Two arms, one at each side, hold up the backrest of a garden lounger; 10,000 are needed a year. Each swings on a fixed steel sleeve, 8 mm in diameter and with 20 mm between the faces at its ends, and holds a cross bar with 20 mm round ends 292 mm away, centre to centre. It carries 0.96 kN in compression and must swing by its own weight, also when wood has swollen. With the back flat, the arm lies level under it: slats are 31 mm above the line of centres, the frame's lower edge is 26 mm below, and a cross rail stands 35 mm beyond the bar's centre.

A straight acacia bar with round ends does this. It is 34 mm wide and 18 mm thick, which leaves 2 mm of play on the 20 mm sleeve. The 8.5 mm pivot hole keeps the arm free on the 8 mm sleeve.

The bar is glued into a 20.1 mm hole. The width leaves 7 mm of wood on each side of it, and the net section carries 960 / (13.9 × 18) = 3.8 MPa. Under load the bar pushes toward the pivot, into the long wood between the holes, so the short ends carry only the prop's own weight. Bearing on the sleeve is 960 / (8 × 18) = 6.7 MPa.

Half the width, 17 mm, fits the flat position on every side. The outline and both holes are routed, with the long edges eased by 3 mm from both faces.

The part in FreeCAD (millimetres):

```python
"""Prop arm."""

import FreeCAD as App
import Part
from FreeCAD import Vector

EASE = 3  # radius of the eased edges
GLUE_GAP = 0.1
ARM_L, ARM_W, ARM_T = 292, 34, 18
ARM_HOLE = 8.5
BAR_TENON_D = 20


def board(shape, thickness):
    """An outline extruded about z = 0, with the edges of both faces eased."""
    solid = shape.translated(Vector(0, 0, -thickness / 2)).extrude(Vector(0, 0, thickness))
    edges = [e for e in solid.Edges if abs(e.Vertexes[0].Z - e.Vertexes[-1].Z) < 1e-6]
    return solid.makeFillet(EASE, edges)


def arm_outline():
    r = ARM_W / 2
    outline = [
        Part.LineSegment(Vector(-ARM_L, -r, 0), Vector(0, -r, 0)),
        Part.Arc(Vector(0, -r, 0), Vector(r, 0, 0), Vector(0, r, 0)),
        Part.LineSegment(Vector(0, r, 0), Vector(-ARM_L, r, 0)),
        Part.Arc(Vector(-ARM_L, r, 0), Vector(-ARM_L - r, 0, 0), Vector(-ARM_L, -r, 0)),
    ]
    return Part.Face(Part.Wire([g.toShape() for g in outline]))


def hole(x, diameter):
    return Part.makeCylinder(diameter / 2, ARM_T + 2, Vector(x, 0, -ARM_T / 2 - 1))


arm = (
    board(arm_outline(), ARM_T)
    .cut(hole(0, ARM_HOLE))
    .cut(hole(-ARM_L, BAR_TENON_D + GLUE_GAP))
)

result = arm
Part.show(result)
```
